- The tread of a floor robot's drive wheel, on tile, wood, low carpet and bevelled sills 20 mm high.
- Datum: the wheel's axis and the rim's outer face.
- Rim: ABS, 18 mm wide, radius 30.0 mm at the outer face and 29.8 mm at the inner.
- The rolling diameter is 70 mm, since it sets speed and ride height.
- The wheel housing leaves a radius of 35.7 mm. The gear case stands 1 mm beyond the outer face.
- Load: about 11 N in normal running, up to 16 N. Drive torque 0.2 N m, both directions, until it slips.
- It must not mark floors, creep on the rim or thump audibly.
- Dust, hair and some water from mopping.
- Two per robot, 600,000 a year.

Grip on smooth floors asks for a soft material, and a sill asks for edges. A thermoplastic elastomer gives the first and can be moulded straight over the ABS rim, so no glue or stretching is needed. At 16 N and a friction of 0.7 the tyre slips at 0.39 N m. That is 13 N spread over 3,400 mm² of bond, which is very little.

The edges come from two rows of 18 blocks, 2.2 mm deep, on a band 2.8 mm thick. The rows are half a pitch apart. Each block covers 9.2 of its 20 degrees, so only 0.8 degrees, or 0.5 mm of tread, passes between one row's block and the next of the other row. The wheel therefore rolls almost evenly.

The mould parts between the rows, where the radius is the full 35 mm. From there each row tapers by 1 degree to its side and leaves its half freely.

The part in CadQuery (millimetres):

```python
"""Tyre. Two rows of blocks, half a pitch apart.

The wheel's axis is z, pointing outward from z = 0 at the gear case's face; the rim's outer face is at z = -1.
"""

from math import cos, radians, sin
import cadquery as cq


def polar(r, angle):
    """The point at this radius and angle from +x."""
    return r * cos(radians(angle)), r * sin(radians(angle))


DRAFT = 1.0
WHEEL_R = 35
WHEEL_SPAN = (-19, -1)
HUB_R = 30
TREAD_BLOCKS, TREAD_DEPTH = 18, 2.2

inner, outer = WHEEL_SPAN
middle = (inner + outer) / 2
width = outer - middle
pitch, base = 360 / TREAD_BLOCKS, WHEEL_R - TREAD_DEPTH
plane = cq.Workplane("XY", origin=(0, 0, middle))

# One block: drafted flanks, trimmed to the drafted outside of the wheel
flank = 0.23 * pitch
block = (
    plane.polyline([
        polar(base - 1, -flank),
        polar(WHEEL_R + 2, -flank),
        polar(WHEEL_R + 2, flank),
        polar(base - 1, flank),
    ])
    .close()
    .extrude(width, taper=DRAFT)
    .intersect(plane.circle(WHEEL_R).extrude(width, taper=DRAFT))
)

# The outer row
row = plane.circle(base).extrude(width, taper=DRAFT)
for k in range(TREAD_BLOCKS):
    row = row.union(block.rotate((0, 0, 0), (0, 0, 1), k * pitch))

# The inner row is its mirror image, turned by half a pitch
inner_row = row.mirror("XY", (0, 0, middle)).rotate((0, 0, 0), (0, 0, 1), pitch / 2)

hub = (
    cq.Workplane("XZ")
    .polyline([(0, inner), (HUB_R - 0.2, inner), (HUB_R, outer), (0, outer)])
    .close()
    .revolve(360, (0, 0, 0), (0, 1, 0))
)

result = row.union(inner_row).cut(hub)
```
